Two flat radio antennas stand at the front corners of a patrol robot, and one part on the body's front wall must carry both by their feet. Measured from that wall's face, the centre line and the lower of two screw rows, the wall has M4 threads at y = ±110 mm, at heights 0 and 75 mm. The antennas are 146 mm wide, centred at y = ±177 mm, with their feet at 185 mm height and their bodies 8 to 56 mm behind the wall's face. Each takes an M4 screw from underneath, at y = ±203 mm and 51 mm back. Higher up they are steadied by other arms, so this part bears their weight, 0.65 kg each, in jolts of five times that. The wall also has 23 mm sensors at y = ±50, height -13 mm, a 75 mm square air filter centred at 58 mm, and a 22 mm switch and a socket at y = ±58, height 55 mm. It is used outdoors; 50 a year.

Both antennas should stand level with each other, so a single plate joins them: 3.04 mm 5052 sheet, laser-cut, with two shelves folded back, and powder-coated.

The wall's fittings shape the middle. Between the sensors and the air filter there is room only for a narrow bridge, 17 mm high, with just over 2 mm free above and below. From there the plate widens round the screws, and two wings climb outward past the switch and the socket to the antennas' feet.

Each shelf is 83 mm wide and reaches 58 mm behind the wall's face, just past the antenna's back. In a jolt it carries 0.65 × 9.81 × 5 = 32 N. At the foot screw, 53 mm from the plate's middle, that bends the fold with 1.7 N m, only 13 MPa. The thickness serves stiffness instead, because the wings stand free of the wall beyond the screws. A single 4.5 mm hole in each shelf takes the foot's screw from below.

The part in CadQuery (millimetres):

```python
"""Panel carrier. A plate on the front wall with two wings, whose shelves carry the antennas, here called panels.

The wall's face is x = -248, and -x is the front; the centre line is y = 0, and the lower screw row is z = 310.
"""

import cadquery as cq

BOTH = (-1, 1)

SHEET = 3.04
CLEAR = {3: 3.4, 4: 4.5, 5: 5.5, 6: 6.6}  # ISO 273 medium
TRAY_X0 = -248
PANEL_W = 146
PANEL_BACK = 10
FRONT_PANEL = (-192, 177, 495)
PANEL_FOOT_SCREW = 26
CARRIER_SCREWS = [(s * 110, z) for s in BOTH for z in (310, 385)]

PANEL_FEET = [(FRONT_PANEL[0] - PANEL_BACK / 2, s * (FRONT_PANEL[1] + PANEL_FOOT_SCREW)) for s in BOTH]

top, x, y0, y1 = FRONT_PANEL[2], TRAY_X0 - SHEET, FRONT_PANEL[1] - 10, FRONT_PANEL[1] + PANEL_W / 2

# One half of the plate: corners (y, z, radius), from the centre line round the wing and back
half = [
    (0, 311, 0),
    (66, 311, 4),
    (84, 296, 4),
    (150, 296, 10),
    (y1, top - 24, 10),
    (y1, top - 2 * SHEET, 0),
    (y0, top - 2 * SHEET, 0),
    (y0, top - 24, 10),
    (85, 400, 20),
    (70, 328, 15),
    (0, 328, 0),
]
wing = cq.Workplane("YZ", origin=(x, 0, 0)).polyline([(y, z) for y, z, r in half]).close().extrude(SHEET)
for y, z, r in half:
    if r:
        wing = wing.edges(cq.selectors.NearestToPointSelector((x + SHEET / 2, y, z))).fillet(r)

# The shelf, bent back from the top of the wing with inside radius SHEET
shelf = (
    cq.Workplane("XZ", origin=(0, y1, 0))
    .moveTo(FRONT_PANEL[0] + 2, top)
    .lineTo(x + 2 * SHEET, top)
    .tangentArcPoint((x, top - 2 * SHEET), relative=False)
    .lineTo(x, top - 3 * SHEET)
    .lineTo(x + SHEET, top - 3 * SHEET)
    .lineTo(x + SHEET, top - 2 * SHEET)
    .tangentArcPoint((x + 2 * SHEET, top - SHEET), relative=False)
    .lineTo(FRONT_PANEL[0] + 2, top - SHEET)
    .close()
    .extrude(y1 - y0)
)
wing = wing.union(shelf)
carrier = wing.union(wing.mirror("XZ"))

carrier_holes = cq.Workplane("YZ", origin=(x, 0, 0)).pushPoints(CARRIER_SCREWS).circle(CLEAR[4] / 2).extrude(SHEET)
foot_holes = cq.Workplane("XY", origin=(0, 0, top)).pushPoints(PANEL_FEET).circle(CLEAR[4] / 2).extrude(-SHEET)
carrier = carrier.cut(carrier_holes).cut(foot_holes)

result = carrier
```
